To charge the closing spring of a circuit breaker, a motor drives a steel worm, and this wheel takes the motion to the cam shaft at a 40:1 reduction. The worm has one right-hand start, module 3 and a Ø40 mm pitch circle, and its axis crosses the wheel's at 90° and 80 mm; the wheel sits on a one-way clutch, Ø80 mm outside and 22 mm wide, from which a key 10 mm wide stands 3 mm proud, and retaining compound holds it there against the worm's side thrust. The wheel delivers 85 N m, at most 170 N m if the motor stalls, at about 3 rpm for some 11 s a charge over 10,000 charges, with grease only; 600 are needed a year.

The centre distance fixes the pitch circle: 2 × 80 - 40 = 120 mm, which at module 3 gives the 40 teeth. Against a steel worm that slides under load I choose CuSn12 bronze. A ring of cast tube is turned and bored, then hobbed at the worm's lead angle of 4.3°. The teeth are plain helical, without a throat, so the wheel needs no exact position along its axis.

The face is 20 mm wide, inside the clutch's 22 mm. At 85 N m the tooth force is 85 / 0.06 = 1.4 kN. With a form factor of 0.39 that bends a tooth at about 60 MPa, and at about 120 MPa if the motor stalls.

The bore is 80.04 mm, a close slip fit on the clutch that leaves 0.02 mm all round for the retaining compound. A broached keyway 10.06 mm wide leaves 0.2 mm over the key, and about 13 mm of rim under the teeth.

CAD program (build123d, mm):

```python
"""Worm wheel."""

from math import acos, cos, degrees, radians, sin, tan
from build123d import *

PLAY = 0.2  # over the key
WORM_MODULE, WORM_D, WHEEL_TEETH = 3, 40, 40
WHEEL_W = 20
WHEEL_BACKLASH = 0.3
FREEWHEEL_BORE = 40
FREEWHEEL_D = 80
KEY_W = 10
KEY_H = 6
KEY_SEATS = (FREEWHEEL_BORE / 2 - 4, FREEWHEEL_D / 2 - 3)  # from the axis to the undersides of the keys in the clutch's bore and on its outside; the wheel takes the second
WHEEL_BORE = FREEWHEEL_D + 0.04
KEYWAY_W = KEY_W + 0.06
SIDES = (-1, 1)
CUT = Mode.SUBTRACT


def polar(radius, angle, about=(0, 0)):
    return about[0] + radius * cos(radians(angle)), about[1] + radius * sin(radians(angle))


def block(x0, x1, y0, y1, z0, z1, mode=Mode.ADD):
    with Locations(((x0 + x1) / 2, (y0 + y1) / 2, (z0 + z1) / 2)):
        Box(abs(x1 - x0), abs(y1 - y0), abs(z1 - z0), mode=mode)


def gear_outline(module, teeth, backlash):
    """Involute teeth at 20 degrees, the first on the x axis."""
    pitch = module * teeth / 2
    base, root, tip = pitch * cos(radians(20)), pitch - 1.25 * module, pitch + module
    involute = lambda r: degrees(tan(acos(base / r)) - acos(base / r))
    half = lambda r: 90 / teeth - degrees(backlash / 2 / pitch) + involute(pitch) - involute(max(r, base))
    foot, edges = max(base, root), []
    for k in range(teeth):
        on = lambda r, side, tooth=k: polar(r, 360 * tooth / teeth + side * half(r))
        edges += [Edge.make_three_point_arc(on(foot, s), on(pitch, s), on(tip, s)) for s in SIDES]
        edges += [Edge.make_line(on(root, s), on(foot, s)) for s in SIDES if foot > root]
        edges += [Edge.make_line(on(tip, -1), on(tip, 1)), Edge.make_line(on(root, 1), on(root, -1, k + 1))]
    return Face(Wire(edges))


teeth = gear_outline(WORM_MODULE, WHEEL_TEETH, WHEEL_BACKLASH).rotate(Axis.Z, 180 / WHEEL_TEETH)
twist = degrees(WHEEL_W / WORM_D / WHEEL_TEETH)
with BuildPart() as wheel:
    loft([teeth.moved(Pos(0, 0, s * WHEEL_W / 2) * Rot(0, 0, twist * s)) for s in SIDES], ruled=True)
    Hole(WHEEL_BORE / 2)
    block(0, KEY_SEATS[1] + KEY_H + PLAY, -KEYWAY_W / 2, KEYWAY_W / 2, -WHEEL_W, WHEEL_W, CUT)

result = wheel.part
```
